Between a vacuum pump's cylinder and its inlet flange, this body encloses the check valve, with air at 1 bar outside and down to 0.5 mbar inside. All heights count from the cylinder's flat pad, which has a 46 mm port and four M6 threads on a 60 mm square; screws from the 78 mm square flange run past or through the body into them, and an O-ring 64 × 2.5 mm seals each joint. A valve disc 46 mm across, with a 38 × 2 mm O-ring, shuts upward at 38 mm height and drops 10 mm; a guide disc 59.8 mm across and 3 mm thick must be kept captive on the pad, a screen 56 mm across and 1 mm thick lies under the flange, and a G1/8 gauge plug 8 mm long enters the side. Build 1,200 a year.

A round A356 body, cast in a permanent mould with 1 to 2° draft, leaves only the bore, faces and gauge port to machine. Its height of 42 mm is the 38 mm to the valve seat, a 3 mm lip and a 1 mm recess for the screen.

The lip has a 36 mm throat, inside the valve's O-ring. Below it the chamber is 56 mm wide, so gas passes a 5 mm ring round the disc. That ring, 801 mm², is narrower than the throat's 1,018 mm². At the bottom, a recess 60 mm wide and 3.2 mm deep traps the guide with 0.2 mm play.

The screws run outside the body, between pairs of cast ribs 7 mm apart, which saves four deep drilled holes. Face grooves 1.95 mm deep squeeze the 2.5 mm O-rings by 22%. A side pad, faced 41 mm from the axis, gives the gauge plug 13 mm of wall.

CAD program (build123d, mm):

```python
"""Inlet housing."""

from math import radians, tan
from build123d import *

G18 = (9.73, 0.907)
DRAFT = 1
DIE_DRAFT = 2
INLET_D = 78
INLET_H = 42
THROAT_D, SEAT_Z, CHAMBER_D, INLET_RING, SCREEN_D, SCREEN_T = 36, 38, 56, (64, 2.5), 56, 1
GUIDE_SEAT = 60
GUIDE_ROOM = 3.2
GAUGE_X, GAUGE_Z = 41, 19  # plugged port for a gauge
UP, DOWN = (Align.CENTER, Align.CENTER, Align.MIN), (Align.CENTER, Align.CENTER, Align.MAX)
CUT = Mode.SUBTRACT


def facing(way, at=(0, 0, 0), x=None):
    """A place whose z points along way."""
    return Plane(at, x_dir=x or ((0, 1, 0) if way[0] and not way[1] else (1, 0, 0) if not way[0] else (0, 0, 1)), z_dir=way).location


def hole(d, depth):
    Cylinder(d / 2, depth, align=DOWN, mode=CUT)


def groove(ring):
    """Inner and outer radius and depth of the face groove for an O-ring (bore, cord)."""
    return ring[0] / 2, ring[0] / 2 + 1.35 * ring[1], 0.78 * ring[1]


def turned(*outline):
    with BuildPart() as body:
        with BuildSketch(Plane.XZ):
            Polygon(*outline, align=None)
        revolve(axis=Axis.Z)
    return body.part


def ring(inner, outer, z0, z1):
    return turned((inner, z0), (outer, z0), (outer, z1), (inner, z1))


def cone(d, z0, z1, draft=DIE_DRAFT):
    """A drafted boss, d across at z0."""
    return turned((0, z0), (d / 2, z0), (d / 2 - abs(z1 - z0) * tan(radians(draft)), z1), (0, z1))


def pad(plane, at, w, h, r, length, draft=0):
    """A block with round corners that rises from plane."""
    with BuildPart() as block:
        with BuildSketch(plane), Locations(at):
            RectangleRounded(w, h, r)
        extrude(amount=length, taper=draft)
    return block.part


def inlet_housing_body(stock=0):
    with BuildPart() as body:
        add(cone(INLET_D, -stock, INLET_H + stock))
        for angle in range(45, 360, 90):  # a pair of ribs beside each screw
            for side in (-6, 6):
                add(pad(Plane.XY.offset(-stock).rotated((0, 0, angle)), (INLET_D / 2, side), 11, 5, 2, INLET_H + 2 * stock, DRAFT))
        add(pad(Plane.XY.offset(-stock), (GAUGE_X - 3, 0), 10, 24, 2, INLET_H - 8 + stock, DRAFT))
    return body.part


inner, outer, deep = groove(INLET_RING)
with BuildPart() as housing:
    add(inlet_housing_body())
    add(turned((0, 0), (GUIDE_SEAT / 2, 0), (GUIDE_SEAT / 2, GUIDE_ROOM), (CHAMBER_D / 2, GUIDE_ROOM), (CHAMBER_D / 2, SEAT_Z), (THROAT_D / 2, SEAT_Z),
               (THROAT_D / 2, INLET_H - SCREEN_T), (SCREEN_D / 2 + 0.2, INLET_H - SCREEN_T), (SCREEN_D / 2 + 0.2, INLET_H), (0, INLET_H)), mode=CUT)
    add(ring(inner, outer, 0, deep), mode=CUT)
    add(ring(inner, outer, INLET_H - deep, INLET_H), mode=CUT)
    with Locations(facing((1, 0, 0), (GAUGE_X, 0, GAUGE_Z))):
        Box(30, 2 * INLET_H, 5, align=UP, mode=CUT)
        hole(G18[0], GAUGE_X - CHAMBER_D / 2 + 2)

result = housing.part
```
